The battery box of a delivery drone is open at its sloping rear, where the packs slide in. It needs a door that one person opens by hand in the field.

- Datum: level with the roof's top, 0.8 mm behind the middle of its rear edge. The door's outer face slopes down and back from there, 12° from upright, to the box's underside 212 mm below.
- The side walls are 340 mm apart over their outsides and end 57 mm ahead of the datum. The door closes the sides from there back, where the roof is only 334.4 mm wide.
- Hinge: a shoulder screw of 4 mm on each side, 23 mm behind and 202 mm below the datum. The shoulder leaves 1.2 mm for the door's side.
- Two cam latches with 6 mm shanks catch behind the roof's lip, 62 mm to each side and 9 mm down the slope.
- A guide button on each side, held by a 2.9 mm screw, 22 mm ahead and 18 mm below.
- Open, it rests on a push-in rubber bumper (4 mm hole) against the box's floor, which ends 33 mm behind the datum.
- The packs do not lean on it. Rain, −20 to 40 °C. 100 a year.

The door is there to shield the packs' ends from rain and wind, without sealing, and carries only itself, so thin sheet will do: 5052 aluminium, 0.8 mm, about 0.23 kg. It goes into the hinge's 1.2 mm with 0.4 mm of play.

One flat blank with four bends makes the sloping back, both sides and a flange along the top of each. No corner needs welding, and laser and brake need no tool of their own at 100 a year. The sides are 341.8 mm apart outside, which leaves 0.1 mm between each and the plane of the box wall. They end 0.5 mm short of the walls' rear edges. Because the back slopes, they are deeper below than above, and that gives the hinge holes metal all round.

The hinge holes are 4.2 mm for the 4 mm shoulders, and the latch holes 6.3 mm. The bumper's hole is on the centre line, 10.4 mm up from the lower edge, where the open door meets the floor. When the door is shut, 7 to 11 mm stay open between it and the floor's rear edge; this gap faces down.

With plain sides the door would let rain in: between each side and the roof's edge, a slot of 2.9 mm by 53 mm would be open to the sky. So each side has a flange along its top, 12 mm wide and folded inward 2 mm above the roof. Its flat part runs on past the side at both ends: back over the top edge of the sloping sheet, and 10 mm ahead of the walls' rear edges, because a flange that stopped at the slot's front end would let water from the roof run in there. The flanges are bent first, on short segments of the brake's standard tools.

Under each flange, from its inner edge and along its whole length of 69 mm, goes a self-adhesive strip of soft closed-cell EPDM foam, 10 mm wide and 3 mm thick. The shut door squeezes it to 2 mm; without it, water standing on the level roof would creep under the flange and into the slot.

The flanges cannot pass the roof from below. At assembly the door is therefore hung open on its shoulder screws and then swung shut, with the latches turned back.

The part in FreeCAD (millimetres):

```python
"""Tail hood. It swings down about its two lower screws when both latches are turned.

Drawn where it sits in the drone: y points forward and z up, and the brief's datum is at (0, -172, 670).
"""

import math
import FreeCAD as App
import Part
from FreeCAD import Vector

RIVET_HOLE = 3.1
BOX_X = 170
BOX_TOP = 670
BOX_LOW = 458
BOX_SEAM = -115
TAIL_TOP = -172
TAIL_LEAN = 12
PANEL_T = 0.8
BEND_R = 1
FLOOR_SCREW_Z = 468
HOOD_X = BOX_X + 0.9
HOOD_PIVOT = (-195, FLOOR_SCREW_Z)
HOOD_GUIDE = (-150, 652)
HINGE_SHOULDER = (4, 1.2)
BUMPER_UP = 11
LATCH_X, LATCH_DOWN = 62, 9
LATCH_D = 6
RAIN_FLANGE = (12, 2)  # width, and height above the roof
RAIN_STRIP = 10  # width of the foam under the flange, 3 thick and squeezed to 2
RAIN_Y = (TAIL_TOP - 2, BOX_SEAM + 10)  # the flange's ends, past the slot beside the roof
X = Vector(1, 0, 0)
TAIL = App.Placement(Vector(0, TAIL_TOP, BOX_TOP), App.Rotation(X, 90 - TAIL_LEAN))  # the hood's outer face: z points out, y up the slope
TAIL_L = (BOX_TOP - BOX_LOW) / math.cos(math.radians(TAIL_LEAN))


def point(frame, x=0, y=0, z=0):
    return frame.multVec(Vector(x, y, z))


def way(frame, x=0, y=0, z=0):
    return frame.Rotation.multVec(Vector(x, y, z))


def outline(points, place):
    """A closed face through the points; a third number rounds that corner."""
    corners = [Vector(p[0], p[1], 0) for p in points]
    arcs, ends = [], []
    for i, corner in enumerate(corners):
        size = points[i][2] if len(points[i]) > 2 else 0
        if not size:
            arcs.append(None)
            ends.append((corner, corner))
            continue
        back = corners[i - 1] - corner
        ahead = corners[(i + 1) % len(corners)] - corner
        back.normalize()
        ahead.normalize()
        half = back.getAngle(ahead) / 2
        start = corner + back * (size / math.tan(half))
        end = corner + ahead * (size / math.tan(half))
        middle = back + ahead
        middle.normalize()
        middle = corner + middle * (size / math.sin(half) - size)
        arcs.append(Part.Arc(start, middle, end).toShape())
        ends.append((start, end))
    edges = []
    for i, arc in enumerate(arcs):
        if arc:
            edges.append(arc)
        edges.append(Part.LineSegment(ends[i][1], ends[(i + 1) % len(ends)][0]).toShape())
    face = Part.Face(Part.Wire(edges))
    face.Placement = place
    return face


def drill_through(at, along, diameter, reach=100):
    """A hole that runs reach to both sides of at."""
    return Part.makeCylinder(diameter / 2, 2 * reach, at - along * reach, along)


def folded(points, thickness, place):
    """The section of a bent sheet: the points run along its outside, and the metal lies to their left."""
    corners = [Vector(x, y, 0) for x, y in points]
    lefts = []
    for a, b in zip(corners, corners[1:]):
        left = Vector(a.y - b.y, b.x - a.x, 0)
        left.normalize()
        lefts.append(left)
    near, far = [], []
    for corner, before, after in zip(corners, lefts[:1] + lefts, lefts + lefts[-1:]):
        turn = before.cross(after).z
        radii = (0, 0) if abs(turn) < 1e-6 else (BEND_R + thickness, BEND_R) if turn > 0 else (BEND_R, BEND_R + thickness)
        inner = corner + (before + after) * (thickness / (1 + before.dot(after)))
        near.append((corner.x, corner.y, radii[0]))
        far.append((inner.x, inner.y, radii[1]))
    return outline(near + far[::-1], place)


LATCHES = [point(TAIL, side * LATCH_X, -LATCH_DOWN) for side in (1, -1)]
BUMPER_AT = point(TAIL, 0, BUMPER_UP - TAIL_L)
BEND = BEND_R + PANEL_T


def tail_line(down, inset=PANEL_T):
    """y and z of the place so far down the hood's slope and inside its face."""
    at = point(TAIL, 0, -down, -inset)
    return at.y, at.z


seam = BOX_SEAM - 0.5
square = TAIL * App.Placement(Vector(0, -300, 0), App.Rotation(X, -90))
hood = folded([(-HOOD_X, 120), (-HOOD_X, 0), (HOOD_X, 0), (HOOD_X, 120)], PANEL_T, square).extrude(way(TAIL, y=600))
top, low = [[tail_line(down, inset) for inset in (-1, BEND + 1)] for down in (0, TAIL_L - 0.6)]
side_plane = App.Placement(Vector(-200, 0, 0), App.Rotation(Vector(1, 1, 1), 120))  # x along y, y along z
side_view = outline([*top, (seam, top[1][1]), (seam, low[1][1], 4), *low[::-1]], side_plane)
hood = hood.common(side_view.extrude(X * 400))

# A flange along each side's top keeps rain out of the slot beside the roof
crest, inner = BOX_TOP + RAIN_FLANGE[1] + PANEL_T, HOOD_X - RAIN_FLANGE[0]
rim = [(HOOD_X, BOX_TOP - 5), (HOOD_X, crest), (inner, crest)]
section = folded(rim, PANEL_T, App.Placement(Vector(0, seam, 0), App.Rotation(X, 90)))
flange = section.extrude(Vector(0, -(seam - top[1][0] - 1), 0))  # 1 mm of relief at the corner
strip = Part.makeBox(RAIN_STRIP, RAIN_Y[1] - RAIN_Y[0], PANEL_T,
                     Vector(inner, RAIN_Y[0], crest - PANEL_T))  # its flat part runs on past the side at both ends
flange = flange.fuse(strip).removeSplitter()
hood = hood.fuse([flange, flange.mirror(Vector(0, 0, 0), X)]).removeSplitter()

holes = [
    drill_through(Vector(0, *HOOD_PIVOT), X, HINGE_SHOULDER[0] + 0.2, 200),
    drill_through(Vector(0, *HOOD_GUIDE), X, RIVET_HOLE, 200),
]
for place, size in [(BUMPER_AT, 4), *[(latch, LATCH_D + 0.3) for latch in LATCHES]]:
    holes.append(drill_through(place, way(TAIL, z=1), size, 3))
hood = hood.cut(holes)

result = hood
Part.show(result)
```
